A trainer's console is set with one control, turned and pressed by a user in motion who hardly looks at it. It fits the 6 mm knurled shaft of a rotary encoder. The shaft stands 9.6 mm out of the console's face through a 14 mm opening, the encoder's 7 mm bush stands out 0.6 mm, and pressing moves the shaft in by 0.5 mm. A buzzer slot begins 29.5 mm from the shaft's centre. Sweaty fingers, dry room, 4,000 a year.

To be found without looking, it should be large, so I make it 45 mm across at the base and 38 mm at the top, 12.5 mm high. That still leaves 7 mm to the buzzer slot.

It is a hollow ABS moulding with walls of about 2 to 2.5 mm and a 10 mm hub inside. The tapered sides draw from the mould without slides.

A moulded bore needs draft, which would grip the shaft at one end only. So I mould it undersize, 5.0 to 5.4 mm, and drill it to 5.9 mm. The knurl then presses in along about 8 mm and needs no screw.

Fitted, the rim stands 1 mm off the face and the hub 0.9 mm above the encoder's bush. Both are more than the 0.5 mm press, so the switch clicks before anything touches.

The model, in FreeCAD:

```python
"""Knob. z = 0 is its rim, which stands 1 mm off the console's face."""

import FreeCAD as App
import Part
from FreeCAD import Vector

KNOB_BORE = (0.5, 5.9, 9.1)  # height, diameter and depth, for the encoder's knurled shaft of 6


def knob_moulding():
    profile = [(0, 9), (2.5, 9), (2.7, 0.5), (5, 0.5), (5.2, 10), (17, 10), (20, 0), (22.5, 0), (19, 12.5), (15, 12.5), (14, 12), (0, 12)]
    points = [Vector(x, 0, z) for x, z in profile]
    face = Part.Face(Part.makePolygon(points + points[:1]))
    body = face.revolve(Vector(0, 0, 0), Vector(0, 0, 1), 360)
    top = max(body.Faces, key=lambda f: f.CenterOfMass.z)
    outer_edge = max(top.Edges, key=lambda e: e.Length)
    return body.makeFillet(2, [outer_edge])


z, d, depth = KNOB_BORE
bore = Part.makeCylinder(d / 2, depth, Vector(0, 0, z))

result = knob_moulding().cut(bore)
Part.show(result)
```
